The floor carriage of a gantry has an upright outer side in two halves, and this is the half on the minus-x side of the carriage's middle. Distances below run along minus x from that middle; heights are from the floor. A hanger from 240 to 420 mm carries the half from inside, by a tongue 3 mm proud and 12 mm high with its top at 222, and has M10 threads at 261, 307, 353 and 399, height 199. At height 360 a column foot lands from 202 to 458, with M10 bolts at 226 to 434 in steps of 52 and a 10 mm pin at 356; a cover plate has M6 screws at 30 and 175. Two M6 grease nipples sit at 436 and 460, height 199. The load is 7.2 kN down. The other half starts 2 mm past the middle, and the track's end allows 490 mm. Forty a year.

Bolts enter the top edge, so thickness comes first: 20 mm leaves 5 mm of wall on each side of an M10 thread. The plate is S235, laser-cut to outline and then milled, because the groove and edge holes need accurate places.

A groove 4 mm deep and 14 mm high stands on the hanger's tongue. Its upper face carries the load: 7,200 / (3 × 180) = 13 MPa. The four M10 screws through 11 mm holes then only clamp. The groove runs out at the plate's end.

The plate spans 2 to 476 mm, which leaves a 4 mm seam in the middle. It is 175 mm high over the hanger. Toward the middle, where there is no hanger, the lower edge steps up by 35 mm.

Between 14 and 196 mm only the light cover bears on it, so a pocket 14 mm deep leaves a 6 mm web and saves about 2 kg. The pocket's top stays 28 mm below the edge, clear of the M6 holes.

The model, in FreeCAD:

```python
"""Mirrored saddle side. It lies on its outer face, z = 0; x counts from the carriage's middle, and y is the height from the floor."""

import FreeCAD as App
import Part
from FreeCAD import Vector

BACK = Vector(0, 1, 0)


def grid(xs, ys):
    return [(x, y) for x in xs for y in ys]


def corners(x, y):
    return grid((-x, x), (-y, y))


def row(count, pitch):
    """Evenly spaced values about zero."""
    return [(i - (count - 1) / 2) * pitch for i in range(count)]


CLEAR = {5: 5.5, 6: 6.6, 8: 9, 10: 11, 12: 13.5, 20: 22}  # ISO 273 clearance holes
THREAD_PITCH = {5: 0.8, 6: 1, 8: 1.25, 10: 1.5, 12: 1.75, 16: 2, 20: 2.5}
DRILL_POINT = 0.3  # of the diameter
DOWEL = 10
SADDLE_HALF, SADDLE_L, SADDLE_TOP, SADDLE_T = 240, 952, 365, 5
SKIRT_Z, SKIRT_RISE, SKIRT_LOBE, SKIRT_SEAM = 185, 35, 280, 4
SKIRT_T, POCKET_DEPTH, POCKET_R = 20, 14, 6  # the sides are milled plates, hollowed on the inside between the legs
SIDE_POCKET = (14, 196, 234, 332)
TOP_SCREWS = corners(SADDLE_HALF - SKIRT_T / 2, 30) + corners(SADDLE_HALF - SKIRT_T / 2, 175)
HANGER_L = 180
HANGER_FOOT = 37
HANGER_SCREWS = row(4, 46)
HANGER_SCREW_Z = 199
GROOVE = (4, 14)
GREASE_YS = (106, 130)  # grease nipples, from the hanger's middle
LEG_Y = 330
SKIRT_TOP = SADDLE_TOP - SADDLE_T
BASE_SCREW_YS = row(5, 52)
BASE_DOWEL_Y = 26


def shifted(points, x, y):
    return [(a + x, b + y) for a, b in points]


def outline(points):
    corner_points = [Vector(x, y, 0) for x, y in points]
    return Part.Face(Part.makePolygon(corner_points + corner_points[:1]))


def holes(d, places):
    return [Part.makeCylinder(d / 2, SKIRT_T + 2, Vector(x, y, -1)) for x, y in places]


def blind(d, depth, places):
    """Holes that go down from their places."""
    return [Part.makeCylinder(d / 2, depth, place, -BACK) for place in places]


EDGE_THREADS, EDGE_DOWEL_DEPTH = {6: 14, 10: 20}, 15  # depths in the top edge of a saddle's side
SKIRT_END, LEDGE_Z = SADDLE_L / 2, SKIRT_Z + HANGER_FOOT
SKIRT_EDGE = [(SKIRT_SEAM / 2, SKIRT_TOP), (SKIRT_SEAM / 2, SKIRT_Z + SKIRT_RISE), (SKIRT_END - SKIRT_LOBE - SKIRT_RISE, SKIRT_Z + SKIRT_RISE),
              (SKIRT_END - SKIRT_LOBE, SKIRT_Z), (SKIRT_END, SKIRT_Z), (SKIRT_END, SKIRT_TOP)]
SKIRT_GROOVE = (LEG_Y - HANGER_L / 2 - 2 * POCKET_R, SKIRT_END + 2 * POCKET_R, LEDGE_Z - GROOVE[1], LEDGE_Z)
SKIRT_SCREWS, SKIRT_NIPPLES = (shifted(grid(ys, (0,)), LEG_Y, HANGER_SCREW_Z) for ys in (HANGER_SCREWS, GREASE_YS))


def at_end(box, end):
    """A pocket's limits, mirrored in x for the end -1."""
    return (*sorted(end * x for x in box[:2]), *box[2:])


def side_pocket(box, depth):
    x0, x1, y0, y1 = box
    pocket = Part.makeBox(x1 - x0, y1 - y0, depth, Vector(x0, y0, SKIRT_T - depth))
    upright = [e for e in pocket.Edges if abs(e.CenterOfMass.z - (SKIRT_T - depth / 2)) < 1e-6]
    return pocket.makeFillet(POCKET_R, upright)


def side_corner(end):
    """What a saddle's side has at one end: the groove and holes for a hanger, and the holes in its top edge."""
    def on_edge(xs):
        return [Vector(end * x, SKIRT_TOP, SKIRT_T / 2) for x in xs]

    cuts = [side_pocket(at_end(SKIRT_GROOVE, end), GROOVE[0])]
    cuts += holes(CLEAR[10], [(end * x, y) for x, y in SKIRT_SCREWS])
    cuts += holes(6, [(end * x, y) for x, y in SKIRT_NIPPLES])
    for d, xs in ((6, {abs(y) for _, y in TOP_SCREWS}), (10, [LEG_Y + y for y in BASE_SCREW_YS])):
        cuts += blind(d, EDGE_THREADS[d], on_edge(xs))
        cuts += blind(d - THREAD_PITCH[d], EDGE_THREADS[d] + 3 * THREAD_PITCH[d], on_edge(xs))
    pin = on_edge([LEG_Y + BASE_DOWEL_Y])
    cuts += blind(DOWEL, EDGE_DOWEL_DEPTH, pin)
    for place in pin:
        cuts.append(Part.makeCone(DOWEL / 2, 0, DRILL_POINT * DOWEL, place - BACK * EDGE_DOWEL_DEPTH, -BACK))
    return cuts


end = -1

plate = outline([(end * x, y) for x, y in SKIRT_EDGE]).extrude(Vector(0, 0, SKIRT_T))
plate = plate.cut(side_pocket(at_end(SIDE_POCKET, end), POCKET_DEPTH))
for tool in side_corner(end):
    plate = plate.cut(tool)

result = plate.removeSplitter()
Part.show(result)
```
